Six identical bearing housings go into each log grapple, 1800 a year: two in the body's side plates and four in the eyes of its guide bars. Each holds two bronze bushes, 30 mm bore, 34 outside and 20 long, with a grease hole at mid-length, and turns on a 30 mm pin. Measured from one end of the housing, the carrying plate lies between 24.5 and 36.5 mm; it is 8 or 12 mm thick, and its eye is at least 74 mm across. The plates on either side leave a gap of 51 or 52 mm. The load across the bore reaches 50 kN at slow swings, in dirt, with regular greasing through an M6 nipple.

A short round housing with one bore is turned from S355 bar, which welds well to the plates. Its length is 50 mm, leaving 1 or 2 mm of side play in the gap.

The bore is 34 mm for the bushes, reamed after welding because the heat draws it out of round. An outside diameter of 54 mm gives a 10 mm wall, and leaves nearly 10 mm of plate round it in the smallest eye.

One bush goes in flush at each end. The 10 mm left between them is a grease store. Over 2 × 20 mm of bush, 50 kN gives 50,000 / (30 × 40) = 42 MPa.

The nipple's hole is 10 mm from one end, in line with the first bush's grease hole and clear of the plate and its weld. A 10 mm spot face gives the nipple a flat seat. The ends have 0.5 mm chamfers that lead the bushes in.

The part in CadQuery (millimetres):

```python
"""Boss."""

import cadquery as cq

BOSS_D = 54
BOSS_L = 50
NIPPLE_AT = 10
BUSH_OD = 34


def sleeve(inside, outside, length, edge=0.0):
    ring = cq.Workplane("XY").circle(outside / 2).circle(inside / 2).extrude(length)
    if edge:
        ring = ring.edges("%CIRCLE").chamfer(edge)
    return ring


d = BOSS_D
bore = BUSH_OD
length = BOSS_L
nipple_at = NIPPLE_AT

part = (
    sleeve(bore, d, length, 0.5)
    .copyWorkplane(cq.Workplane("YZ", origin=(d / 2 + 1, 0, nipple_at)))
    .cboreHole(6, 10, 2, depth=d / 2 + 1)
)

result = part
```
